A side panel of a driverless yard cart, 3 mm steel, 425 mm high and about 5 kg, needs a support behind one vertical edge, where a window for reaching the battery switch ends only 30 mm from that edge. The support hangs from the underside of a steel edge channel, with its front flush with the channel's flange; from that underside the panel's two M6 x 10 screws lie 22.5 and 402.5 mm down, 15 mm in from the panel's edge. It must not narrow the window, a hand has to pass behind it to the switch, and it should end at least 80 mm above the ground, which is 530 mm below the channel; ten are needed a year, for use outdoors.

The window leaves a band just 30 mm wide, so the support is a flat bar of exactly that width, with its threads on the centreline, 15 mm from either edge. A box post would either cover part of the window or get in the way of the hand.

The bar is 12 mm thick. The screws pass through 3 mm of panel and reach 7 mm into it, so they never come out at the back, and little depth is lost behind the window.

At 430 mm long it runs 27.5 mm past the lower screw and stops 100 mm above the ground. S355 flat bar only needs sawing to length and welding to the channel. The two M6 holes are tapped on the welded frame, so that they line up with the panel's holes.

The model, in FreeCAD:

```python
"""Window strip. It stands on z = 0, 100 mm above the ground; the channel's underside is at z = 430, and the panel lies on the +x face."""

import FreeCAD as App
import Part
from FreeCAD import Vector

HEIGHT = 720
SKIRT = 100
DECK_T = 10
UNDER_DECK = HEIGHT - DECK_T
BAND_H = 180
BAND_LOW = UNDER_DECK - BAND_H
POST_H = BAND_LOW - SKIRT
STRIP = (12, 30)  # flat bar beside the switch window
PANEL_H = 425
PANEL_Z = BAND_LOW - PANEL_H / 2
PANEL_M = 6
PANEL_SCREW_V = 190
PANEL_SCREW_ZS = (PANEL_Z - PANEL_SCREW_V, PANEL_Z + PANEL_SCREW_V)


def post_taps(depth, ys):
    return [(Vector(depth / 2, y, z - SKIRT), Vector(1, 0, 0)) for y in ys for z in PANEL_SCREW_ZS]


STRIP_TAPS = post_taps(STRIP[0], (0,))

strip = Part.makeBox(*STRIP, POST_H, Vector(-STRIP[0] / 2, -STRIP[1] / 2, 0))
for mouth, out in STRIP_TAPS:
    strip = strip.cut(Part.makeCylinder(PANEL_M / 2, STRIP[0] + 2, mouth + out, -out))

result = strip
Part.show(result)
```
